This is the joint in the middle of a soldering iron. Stations run backward from the heater sleeve's rear face.

- Sleeve: bore 10.4 mm, to be centred. Its nut has M15 × 1 thread from 1 to 6 mm.
- Feed collar: bore 10 mm, 7 mm wide, clamped anywhere from 7 to 16.5 mm, 0.5 N m.
- Then a loose ring, bore 9.1 mm, 2.5 mm long, trapped by the handle: M9 × 0.5, 10 mm of thread, 8 mm bore behind it. The handle is tightened to 2 N m, and undoing nut or collar mustn't loosen it.
- Inside, from the front: a sliding stem head of 7.2 mm, then a 28 N spring, 7 mm outside, its rear end at 15.5 mm. An M2 screw at 2.75 mm keeps the stem in.
- Leads in a 4 mm sleeve pass through to a circuit board, 7.6 × 1 mm, soldered in 8 mm deep at the rear. This joint carries the earth.

Earth must pass from a soldered board to a spring, so brass C360 suits: it solders, conducts and cuts clean fine threads. The part is turned, then milled for flats, slot and screw seat.

From the front it has a 10.35 mm pilot for the sleeve, the M15 thread, a 9.97 mm neck for the collar, and the M9 spigot. A 7.3 mm chamber takes stem head and spring; its floor, pierced by a 5 mm hole for the leads, is the spring's seat. The neck keeps 1.3 mm of wall.

Two flats 13 mm apart are cut across the M15 thread. A spanner holds them while the handle is tightened, and the nut covers them afterwards. At the M9 root, 2 N m gives about 20 MPa in shear.

The M2 screw sits in a recess in one flat, so its head stays under the nut. It goes in before the handle, to hold the stem against its spring, and there a common pan head is too high: 1.6 mm in a recess of 1.25 mm stands 0.35 mm proud of the flat and keeps the spanner off. The iron's designer is therefore asked for an M2 × 3 screw with a low head, at most 1.2 mm high and 4 mm wide. The recess is drawn for it, 4.2 mm wide, and leaves the head at least 0.05 mm below the flat. A 1.2 mm slot at the rear takes the board with room for solder on both faces.

CAD program (CadQuery, mm):

```python
"""Nipple. z runs backward from the pilot's front end, 5 mm ahead of the sleeve's rear face. NIPPLE_S and KEEPER_S count from the iron's point."""

import cadquery as cq

NUT_THREAD = 15
NIPPLE_S, PILOT_L, PILOT_D, NIPPLE_THREAD_L = 69, 5, 10.35, 5.5
NECK_D, NECK_L = 9.97, 11
SPIGOT_D = 9
SPIGOT_L = 20
SPIGOT_END_D = 7.7
SPIGOT_END_L = 8.5
NIPPLE_AF = 13  # spanner flats under the nut: the handle is drawn up to 2 N m with threadlocker
NIPPLE_L = PILOT_L + NIPPLE_THREAD_L + NECK_L + SPIGOT_L
NIPPLE_BORE, CHAMBER_D, CHAMBER_L, BOARD_SLOT_W, BOARD_SLOT = 5, 7.3, 20.5, 1.2, 8
KEEPER_S = NIPPLE_S + PILOT_L + NIPPLE_THREAD_L / 2
KEEPER_D = 2
KEEPER_SEAT = 5.25  # 1.25 below the flat, for a low screw head of at most 1.2
KEEPER_SINK_D = 4.2


def half_section(points):
    """Half the section of a round piece, from (diameter, z) corners."""
    return cq.Workplane("XZ").polyline([(d / 2, z) for d, z in points]).close()


NECK_Z, THREAD_END = PILOT_L + NIPPLE_THREAD_L, NIPPLE_L - SPIGOT_END_L
NIPPLE_FRONT = [(PILOT_D - 0.8, 0), (PILOT_D, 0.4), (PILOT_D, PILOT_L), (NUT_THREAD - 1.2, PILOT_L), (NUT_THREAD, PILOT_L + 0.6), (NUT_THREAD, NECK_Z - 0.6)]
NIPPLE_REAR = [(NUT_THREAD - 1.2, NECK_Z), (NECK_D, NECK_Z), (NECK_D, NECK_Z + NECK_L), (SPIGOT_D, NECK_Z + NECK_L),
               (SPIGOT_D, THREAD_END - 0.65), (SPIGOT_END_D, THREAD_END), (SPIGOT_END_D, NIPPLE_L)]

inside = [(NIPPLE_BORE, NIPPLE_L), (NIPPLE_BORE, CHAMBER_L), (CHAMBER_D, CHAMBER_L), (CHAMBER_D, 0)]
board_slot = cq.Workplane("XY", origin=(0, 0, NIPPLE_L - BOARD_SLOT)).box(
    NUT_THREAD, BOARD_SLOT_W, BOARD_SLOT, centered=(True, True, False)
)
flats = cq.Workplane("XY").box(2 * NUT_THREAD, NIPPLE_AF, NIPPLE_L, centered=(True, True, False))

nipple = (
    half_section(NIPPLE_FRONT + NIPPLE_REAR + inside)
    .revolve(360, (0, 0), (0, 1))
    .cut(board_slot)
    .intersect(flats)
    .copyWorkplane(cq.Workplane("XZ", origin=(0, -NIPPLE_AF / 2, KEEPER_S - NIPPLE_S)))
    .pushPoints([(0, 0)])
    .cboreHole(KEEPER_D, KEEPER_SINK_D, NIPPLE_AF / 2 - KEEPER_SEAT, depth=NIPPLE_AF / 2)
)

result = nipple
```
